Liquid may run down the front of an instrument, and it must not get in round the detector's panel. This piece closes that joint. Datum: the panel's middle, in mm.

- Seat in the front plate: 269.2 × 180.2, corner radius 10.6, with an opening of 250 × 146 through it.
- The panel, 268 × 179, stands 1 mm off the seat's floor. Nothing else sets that gap.
- A 249 × 145 step on the panel's back enters the opening.
- Two M4 screws pass at x 0, y ±82.
- Drips only, no pressure. The panel comes off for repair and goes back on.
- 4 to 35 °C; 1,200 a year.

Only drips have to be stopped, and two screws must close a joint 268 mm wide. That calls for something soft: closed-cell foam, cut from sheet on a steel-rule die. Solid rubber would need far more force to follow the seat.

The foam is 1.5 mm thick, so a 1 mm gap squeezes it by a third. The foam alone can't hold that gap: a third's squeeze takes about 1 kN over the rim's 11,300 mm², but two tight M4 screws pull with about 4 kN, so they would crush the foam further and sink the panel. A stainless steel ring therefore sits round each screw, 1 mm thick, 4.5 mm inside and 8 mm outside, and the panel lands on the two rings. The foam's holes for them are 7.5 mm, so it grips the rings; loose ones could drop out of the upright seat while the panel is off. The outline is 268.8 × 179.8 mm, which drops into the seat with 0.2 mm to spare on each side and so places itself. The window is 251 × 147 mm and stays 1 mm clear of the panel's step, so the step can't drag the edge in when the panel is fitted.

That leaves a rim of 8.9 mm at the sides and 16.4 mm above and below. The two 7.5 mm holes sit in the wide parts, with more than 4 mm of foam round each.

CAD program (CadQuery, mm):

```python
"""UV gasket."""

import cadquery as cq

PANEL_R = 10
GASKET_T = 1.5
UV_PANEL = (268, 179)
UV_OPENING = (250, 146)
UV_SCREW = 82
RING_HOLE = 7.5  # grips an 8 mm steel ring, 1 mm thick, on which the panel lands


def slab(size, radius):
    """A rounded rectangle, to be extruded."""
    return cq.Sketch().rect(*size).vertices().fillet(radius)


size = UV_PANEL
window = (UV_OPENING[0] + 1, UV_OPENING[1] + 1)
screws = [-UV_SCREW, UV_SCREW]

opening = cq.Workplane("XY").placeSketch(slab(window, 6.5)).extrude(GASKET_T)

result = (
    cq.Workplane("XY")
    .placeSketch(slab((size[0] + 0.8, size[1] + 0.8), PANEL_R + 0.4))
    .extrude(GASKET_T)
    .cut(opening)
    .faces(">Z")
    .workplane(origin=(0, 0, 0))
    .pushPoints([(0, y) for y in screws])
    .hole(RING_HOLE)
)
```
